This pinion passes drive from one servo gear to the next while turning freely on a fixed, hardened 2 mm pin. It rests on a seat at z = 0. An aluminium wheel fixed to it brings 53 mN m at stall; that wheel's hub fills z 0.1 to 1.5, and its bore is cut to an 11-tooth form of module 0.3, 3.48 mm across the tooth ends. The driven steel wheel has 49 teeth, module 0.3, 20° and −0.4 shift. Its axis is 9 mm away and its teeth span z 1.85 to 3.35. Another gear on the same pin starts at z 3.70. The pinion runs at up to 3,640 rpm in grease, and 30,000 are wanted each year.

Eleven teeth complete the 9 mm centre distance, with +0.4 shift to match the wheel. The stall force is 0.053/0.00165 = 32 N. On 1.5 mm of face the flanks see 190 × 2.49 × √(32/(1.5 × 3.3) × 60/49) = 1,330 MPa, which calls for hardened steel: 16MnCr5, turned, reamed, hobbed and case-hardened.

The piece is 3.65 mm long, 0.05 mm short of the next gear. Its upper 2.15 mm carries full teeth, 4.08 mm across the tips, and overlaps the driven wheel at both ends. Below, the same teeth are turned down to a 3.5 mm stub. They fit the aluminium wheel's bore, so the teeth take the torque while their tips press in by 0.01 mm a side. The stub's end tapers over 0.3 mm to start the press, and its shoulder sets the wheel's height.

The bore is 2.03 mm, a running fit on the pin, and leaves 0.38 mm of steel under the tooth roots.

The part in CadQuery (millimetres):

```python
"""First pinion, drawn upside down: z = 0 is its toothed top, and the stub's end, which rests on the seat, is at z = 3.65."""

import math
import cadquery as cq

LEAD_IN = 0.3
STAGES = {1: (0.3, 9, 46), 2: (0.3, 11, 49), 3: (0.4, 10, 35), 4: (0.5, 10, 33)}
PRESSURE_ANGLE, SHIFT = 20, 0.4  # pinions are shifted out, wheels in
BACKLASH = {0.3: 0.025, 0.4: 0.015, 0.5: 0.02}  # a gear's share, by module, as hobbed: hardening and plating take some of it
TOPPING = 0.1  # modules taken off the pinions' tips, which keeps their land
RUNNING_BORE = 2.03
PINION_Z = {1: (22.05, 25.7), 2: (27.3, 32.4), 3: (25.75, 32.45)}
WHEEL_Z, WHEEL_B = {1: 21.45, 2: 23.9, 3: 30.1}, {1: 1, 2: 1.5, 3: 2.2}
HUB_H = {1: 1.1, 2: 4.2}
STUB_D = {1: 3.5, 2: 4.25, 3: 5.3}
EDGE = 0.1  # chamfer of the small turned pieces


def polar(r, degrees):
    return (r * math.cos(math.radians(degrees)), r * math.sin(math.radians(degrees)))


def pinion_of(stage):
    return STAGES[stage][0], STAGES[stage][1], SHIFT


def tip_d(m, teeth, shift):
    return m * (teeth + 2 + 2 * shift - (2 * TOPPING if shift > 0 else 0))


def root_d(m, teeth, shift):
    return m * (teeth - 2.5 + 2 * shift)


def flank_start(m, teeth, shift):
    """Radius at which the involute leaves the rounded root."""
    return max(m * teeth / 2 * math.cos(math.radians(PRESSURE_ANGLE)), root_d(m, teeth, shift) / 2 + 0.15 * m)


def half_tooth(m, teeth, shift, r):
    """Half the angle that an involute tooth takes up at radius r."""
    alpha = math.radians(PRESSURE_ANGLE)
    here = math.acos(min(1, m * teeth / 2 * math.cos(alpha) / r))
    thick = m * (math.pi / 2 + 2 * shift * math.tan(alpha)) - BACKLASH[m]
    return math.degrees(thick / (m * teeth) + math.tan(alpha) - alpha - math.tan(here) + here)


def toothed(m, teeth, shift):
    """Section of a spur gear with a tooth on +x; the tips stand a little proud, since the blank gives them their size."""
    r0, r1, pitch = flank_start(m, teeth, shift), tip_d(m, teeth, shift) / 2 + 0.05 * m, 360 / teeth
    flank = [(r, half_tooth(m, teeth, shift, r)) for r in (r0 + (r1 - r0) * f for f in (0, 0.1, 0.3, 0.6, 1))]
    section = cq.Workplane("XY").moveTo(*polar(r0, -flank[0][1]))
    for k in range(teeth):
        rise = [polar(r, k * pitch - a) for r, a in flank]
        fall = [polar(r, k * pitch + a) for r, a in reversed(flank)]
        section = (
            section.spline(rise[1:], includeCurrent=True)
            .lineTo(*fall[0])
            .spline(fall[1:], includeCurrent=True)
            .threePointArc(
                polar(root_d(m, teeth, shift) / 2, (k + 0.5) * pitch),
                polar(r0, (k + 1) * pitch - flank[0][1]),
            )
        )
    return section.close()


def wheel_height(gear):
    return WHEEL_B[gear] + HUB_H.get(gear, 0)


def pinion_outline(gear):
    """Outside of a pinion's blank, (r, z) from its toothed end to its stub."""
    low, high = PINION_Z[gear]
    r, stub, length = tip_d(*pinion_of(gear + 1)) / 2, STUB_D[gear] / 2, high - low
    teeth_l = WHEEL_Z[gear] - low if gear == 3 else high - WHEEL_Z[gear] - wheel_height(gear)
    return [(r - EDGE, 0), (r, EDGE), (r, teeth_l), (stub, teeth_l), (stub, length - LEAD_IN), (stub - EDGE, length)]


def bored(outline, bore, chamfer=EDGE):
    """Closes an outline round a through bore with chamfered mouths."""
    r, low, high = bore / 2, outline[0][1], outline[-1][1]
    return [*outline, (r + chamfer, high), (r, high - chamfer), (r, low + chamfer), (r + chamfer, low)]


gear = 1

pinion = (
    cq.Workplane("XZ")
    .polyline(bored(pinion_outline(gear), RUNNING_BORE))
    .close()
    .revolve(360, (0, 0, 0), (0, 1, 0))
    .intersect(toothed(*pinion_of(gear + 1)).extrude(pinion_outline(gear)[-1][1]))
)

result = pinion
```
